The long skin panels of a storage cabinet are pans of 1 mm steel sheet, 3,150 mm long and 450 to 600 mm high, fixed at their ends, and they need something behind them that stops them drumming and bowing when a person leans on the cabinet. It has the length between the corner posts, 3,136 mm, and 25 mm of depth behind the sheet, where bracing rods cross. Nothing may show or stand out on the painted front, the rooms are dry, and 1,560 are needed a year.

Stiffness has to come from depth, and there are only 25 mm of it. A top hat uses them best: its crown, 80 mm wide, stands 22 mm off the panel and leaves 3 mm to the rods.

In 1 mm DC01 the hat alone has a second moment of area of roughly 12,000 mm⁴. A flat sheet 500 mm high and 1 mm thick has 42 mm⁴.

That is still too little for a person who leans at mid-length. Welded together, hat and sheet have about 36,000 mm⁴, and a push of 300 N bows them 300 × 3,150³ / (48 × 210,000 × 36,000) = 26 mm, far past the 3 mm to the rods. So the crown needs a rest at mid-length, which is asked of the frame's designer. The model still lacks this rest, and the frame must get it before the hat is made. At the back, where no rod passes the middle, it is an upright of 80 × 40 × 3 mm steel tube, 40 mm deep and 1,860 mm long, bolted between the two lower crossbars and set to touch the crowns. It stays 21 mm clear of the carriers. On the front, which has no rods, a flat bar of 60 × 15 mm stands 250 mm up from the crossbar over the door. With that crossbar it gives about 5 mm under 300 N, and the door is 8 mm behind it. The other long panels start 2,050 mm up, above anyone who leans, and go without.

The hat runs on past the rest, so a push of 300 N in the middle of either half, 1,575 mm long, bows it 23 × 300 × 1,575³ / (1,536 × 210,000 × 36,000) = 2.3 mm. The upright takes 206 N of that push and bows 206 × 1,860³ / (48 × 210,000 × 175,000) = 0.75 mm, which adds 0.5 mm there. That makes 2.8 mm, just short of the rods, which hang on the same crossbars and give with them.

Two feet, 18 mm wide, lie flat on the panel's back for spot welds, which leave no screw heads on the front. They can leave shallow dents there, so a broad, flat copper electrode backs the front, and any mark is dressed before painting. Panel and hat are the same steel and thickness, which suits spot welding.

The hat is laser cut and folded, with 4 mm inside radii. It is 2,980 mm long, so it stops 78 mm short of each post and one length fits panels of every height.

CAD program (CadQuery, mm):

```python
"""Panel stiffener. A top hat, spot welded by its feet."""

import cadquery as cq

SKIN = 1
SKIN_BEND = 4  # the inside radius of the long folds
HAT_LEN, HAT_D, HAT_CROWN, HAT_FOOT = 2980, 22, 80, 18  # a stiffener in each long panel

crown, top = HAT_CROWN / 2 - SKIN, HAT_D - SKIN
foot = HAT_CROWN / 2 + HAT_FOOT

under = [(-foot, 0), (-crown, 0), (-crown, top), (crown, top), (crown, 0), (foot, 0)]
over = [
    (foot, SKIN),
    (crown + SKIN, SKIN),
    (crown + SKIN, HAT_D),
    (-crown - SKIN, HAT_D),
    (-crown - SKIN, SKIN),
    (-foot, SKIN),
]


def at_fold(edge):
    """True for an edge that is not at the free end of a foot."""
    return abs(edge.Center().y) < foot - SKIN


result = (
    cq.Workplane("YZ", origin=(-HAT_LEN / 2, 0, 0))
    .polyline(under + over)
    .close()
    .extrude(HAT_LEN)
    # the insides of the folds, then the outsides
    .edges("|X exc (<Z or >Z)")
    .filter(at_fold)
    .fillet(SKIN_BEND)
    .edges("|X and (<Z or >Z)")
    .filter(at_fold)
    .fillet(SKIN_BEND + SKIN)
)
```
